Two arms carry the curved lid of a delivery robot on a hidden pivot; ten are needed a year. Positions are in mm behind and above the pivot, with the lid shut. The arm turns on a 9.9 mm bush. The 3 mm lid starts at 28 behind, with its underside 15 above there, and its outer surface follows a 5200 radius whose top is at (498, 39). The arm carries a 10 mm latch bar at (494, −18) and, on one side of the robot only, a 6 mm magnet at (494, 26).

The lid opens 105°, past the edge, at (24, 17), of a fixed roof that lies over the pivot and forward of it. A fixed 10 mm bar at (57.5, −20.5) must stop it there. The front panel's inner face is 56 ahead of the pivot at 47 below it, and can be pushed in by 3. Someone leaning on the open lid puts 25 N on each arm, 530 from the pivot; a tug on the locked lid puts 85 N on each end of the latch bar.

The roof edge lies between pivot and lid, so a straight arm would hit it on opening. The arm therefore dips under the pivot and comes up behind the edge as a swan neck. Its inner radius of 32 mm passes the edge, which lies at about 29.5 mm.

I rout it from 10 mm ABS plate, which glues well to a plastic lid, and drill the three holes in a jig so that both arms match. Under the lid it is 18 mm deep. Leaning gives 25 N × 475 mm = 11.9 N m where that stretch begins, or 22 MPa, about half of what ABS bears, without counting the lid.

A heel 67 mm long sticks out beyond the pivot and meets the stop bar at 105°. Its corner is bevelled to stay well clear of the front panel when shut, even with the panel pushed in. At the far end a rounded lug holds the latch bar.

CAD program (CadQuery, mm):

```python
"""Lid arm, drawn flat: the robot's y (backward) runs along x and its z (upward) along y. The pivot lies at (-298, 544), not at the origin."""

import math
import cadquery as cq

EDGE = 0.5
CROWN_Y, CROWN_Z, ROOF_R = 200, 583, 5200  # top of the roof's arch, and its radius
LID_T = 3
GLUE_PLAY = 0.2
PIVOT = (-298, 544)
NECK_IN, NECK_OUT, LEG_ANGLE, LEG_W, ARM_T, ARM_H = 32, 55, -135, 24, 10, 18
HEEL_R = 67
HEEL_W = 12
HEEL_BEVEL = 7
BUSH_D = 10
BAR_D = 10
STRIKER, MAGNET, MAGNET_D, LUG_R = (196, 526), (196, 570), 6, 11


def polar(radius, angle):
    return (radius * math.cos(math.radians(angle)), radius * math.sin(math.radians(angle)))


def under_roof(x, depth):
    """The point at x that lies depth under the roof."""
    return (x, CROWN_Z - ROOF_R + math.sqrt((ROOF_R - depth) ** 2 - (x - CROWN_Y) ** 2))


def corner(x, y):
    """Selects the upright edge nearest to x, y."""
    return cq.selectors.NearestToPointSelector((x, y, ARM_T / 2))


end, half = STRIKER[0] + LUG_R, HEEL_W / 2
start = PIVOT[0] + NECK_IN
inside = PIVOT[0] + (NECK_IN + NECK_OUT) / 2
middle = (start + end) / 2

# the bar follows the roof; its low corner ends within the neck
bar = (
    cq.Workplane("XY")
    .moveTo(*under_roof(inside, LID_T + ARM_H))
    .threePointArc(under_roof(middle, LID_T + ARM_H), under_roof(end, LID_T + ARM_H))
    .lineTo(*under_roof(end, LID_T))
    .threePointArc(under_roof(middle, LID_T), under_roof(start, LID_T))
    .lineTo(start, PIVOT[1] + 4)
    .close()
    .extrude(ARM_T)
)

lug = (
    cq.Workplane("XY")
    .moveTo(STRIKER[0] - 3 * LUG_R, CROWN_Z - ARM_H)
    .lineTo(STRIKER[0] - LUG_R, STRIKER[1])
    .threePointArc((STRIKER[0], STRIKER[1] - LUG_R), (end, STRIKER[1]))
    .lineTo(end, CROWN_Z - ARM_H)
    .close()
    .extrude(ARM_T)
)

reach = NECK_OUT - LEG_W / 2 - EDGE
heel = (
    cq.Workplane("XY")
    .polyline([(0, -half), (HEEL_R - HEEL_BEVEL, -half), (HEEL_R, 0), (HEEL_R, half), (0, half)])
    .close()
    .extrude(ARM_T)
)
leg = (
    cq.Workplane("XY")
    .center(reach / 2, 0)
    .slot2D(reach + LEG_W, LEG_W)
    .extrude(ARM_T)
    .union(heel)
    .rotate((0, 0, 0), (0, 0, 1), LEG_ANGLE)
)

# the swan neck swings round the roof's edge
neck = (
    cq.Workplane("XY")
    .moveTo(*polar(NECK_IN, LEG_ANGLE))
    .lineTo(*polar(NECK_OUT, LEG_ANGLE))
    .threePointArc(polar(NECK_OUT, -60), polar(NECK_OUT, 10))
    .lineTo(*polar(NECK_IN, 10))
    .threePointArc(polar(NECK_IN, -60), polar(NECK_IN, LEG_ANGLE))
    .close()
    .extrude(ARM_T)
    .union(leg)
)
neck = neck.edges(corner(*polar(NECK_IN, LEG_ANGLE + 20))).fillet(6)
neck = neck.edges(corner(*polar(NECK_OUT, LEG_ANGLE + 6))).fillet(4)

arm = bar.union(lug).union(neck.translate((PIVOT[0], PIVOT[1], 0)))
arm = arm.edges(corner(PIVOT[0] + NECK_OUT, PIVOT[1])).fillet(14)

for at, d in ((PIVOT, BUSH_D), (STRIKER, BAR_D + GLUE_PLAY), (MAGNET, MAGNET_D + GLUE_PLAY)):
    arm = arm.cut(cq.Workplane("XY").center(*at).circle(d / 2).extrude(ARM_T))

result = arm
```
